A tap-off box plugs onto each bus bar through a jaw of two equal, facing leaves. Design the leaf.

Origin: middle of the bar's top edge; y along the bar, z up.

- Stab: 6 mm thick, 40 mm along y, coming down from above. Each leaf should press on it with 40 to 50 N, about 8 mm above the bar.
- Bar: copper, 6 x 40 mm on edge, silvered, bare over 44 mm of its length. It has 4.2 mm holes at y ±11, z -20 and at y 0, z -27.
- Stab guide: a strip 0.8 mm thick on the bar's top edge, with a tab 6 mm wide that reaches out to 4.7 mm from the bar's mid-plane on each side. The leaf keeps it in place.
- Pocket: 10.8 mm to each side of the mid-plane; its lowest wall ends at z 16.5.

A jaw carries 100 A. Allow for 100 N on one leaf at the contact line. Indoors, -5 to 40 °C around the duct. 16,000 a year.

The leaf is conductor and spring at once, so I stamp it from mill-hardened beryllium copper, 1.2 mm thick and 42 wide, and silver it.

It leans in by 3.5° to a waist 2.6 mm from the mid-plane. Two leaves stand 5.2 mm apart there, and a 6 mm stab moves each by 0.4. The arm from the upper rivets to the waist is 27.9 mm, which gives 3 × 130,000 × 6.05 × 0.41 / 27.9³ = 45 N. At the rivet holes 33.6 mm of width remain: 45 × 27.9 / (33.6 × 1.2² / 6) = 156 MPa. With 100 N it is 346 MPa, still elastic.

The foot laps the bar by 35 mm. As the stab pushes the top out, the toe, 15 mm below the upper rivets, is levered onto the bar. The third hole lies about halfway down to it, to clamp the lap for the current.

Above the waist a lip flares out by 60° and catches the stab. A slot of 6.6 x 1.2 mm holds the guide's tab with play, so the leaf stays free to lift.

The model, in CadQuery:

```python
"""Jaw leaf. Half of an outlet jaw. It leans in to a waist, where it bears on a 6 mm stab along one line. The origin is the middle of the bar's top edge."""

import math
import cadquery as cq

CORNER_R = 1  # of small blanks
BAR_T = 6
BAR_H = 40
JAW_T, JAW_R, JAW_L = 1.2, 2.5, 42
JAW_FOOT = 35  # lap on the bar, silver on silver; a stab levers its toe onto the bar
JAW_NECK, JAW_LEAN, JAW_CONTACT = 1, 3.5, 6.5  # a waist of 5.2: about 45 N a leaf on a 6 mm stab
JAW_FLARE, JAW_LIP = 60, 5.5
JAW = (((BAR_T + JAW_T) / 2, -JAW_FOOT), 90, JAW_T, [JAW_FOOT + JAW_NECK, (JAW_LEAN, JAW_R), JAW_CONTACT, (-JAW_LEAN - JAW_FLARE, JAW_R), JAW_LIP])
JAW_RIVET_PITCH, JAW_RIVET_HOLE = 22, 4.2  # two on the bar's middle line take the leaf's spring force
TOE_RIVET_DROP = 7  # a third, which that force doesn't reach, clamps the toe for the current
JAW_RIVETS = [(-JAW_RIVET_PITCH / 2, 0), (JAW_RIVET_PITCH / 2, 0), (0, -TOE_RIVET_DROP)]
GUIDE_T = 0.8
TAB_SLOT_L, TAB_SLOT_W = 6.6, 1.2  # with play, so that the leaves stay free to lift


def direction(angle):
    return cq.Vector(math.cos(math.radians(angle)), math.sin(math.radians(angle)))


def sheet_section(start, heading, thickness, folds):
    """The section of a folded sheet."""
    here, left = cq.Vector(*start), direction(heading + 90)
    sides = (thickness / 2, -thickness / 2)
    section = cq.Sketch().segment(*[here + left * side for side in sides])
    for fold in folds:
        if isinstance(fold, tuple):
            angle, radius = fold
            reach = math.copysign(radius + thickness / 2, angle)
            centre = here + left * reach
            for side in sides:
                section = section.arc(*[centre + direction(heading + 90 + angle * part) * (side - reach) for part in (0, 0.5, 1)])
            heading += angle
            left = direction(heading + 90)
            here = centre - left * reach
        else:
            end = here + direction(heading) * fold
            for side in sides:
                section = section.segment(here + left * side, end + left * side)
            here = end
    return section.segment(*[here + left * side for side in sides]).assemble()


leaf = (
    cq.Workplane("XZ")
    .placeSketch(sheet_section(*JAW))
    .extrude(JAW_L / 2, both=True)
    .edges()
    .filter(lambda edge: math.isclose(edge.Length(), JAW_T, abs_tol=1e-6))
    .fillet(CORNER_R)
)
rivet_holes = (
    cq.Workplane("YZ")
    .pushPoints([(y, z - BAR_H / 2) for y, z in JAW_RIVETS])
    .circle(JAW_RIVET_HOLE / 2)
    .extrude(BAR_T)
)
tab_slot = (
    cq.Workplane("YZ")
    .center(0, GUIDE_T / 2)
    .slot2D(TAB_SLOT_L, TAB_SLOT_W)
    .extrude(BAR_T)
)

result = leaf.cut(rivet_holes).cut(tab_slot)
```
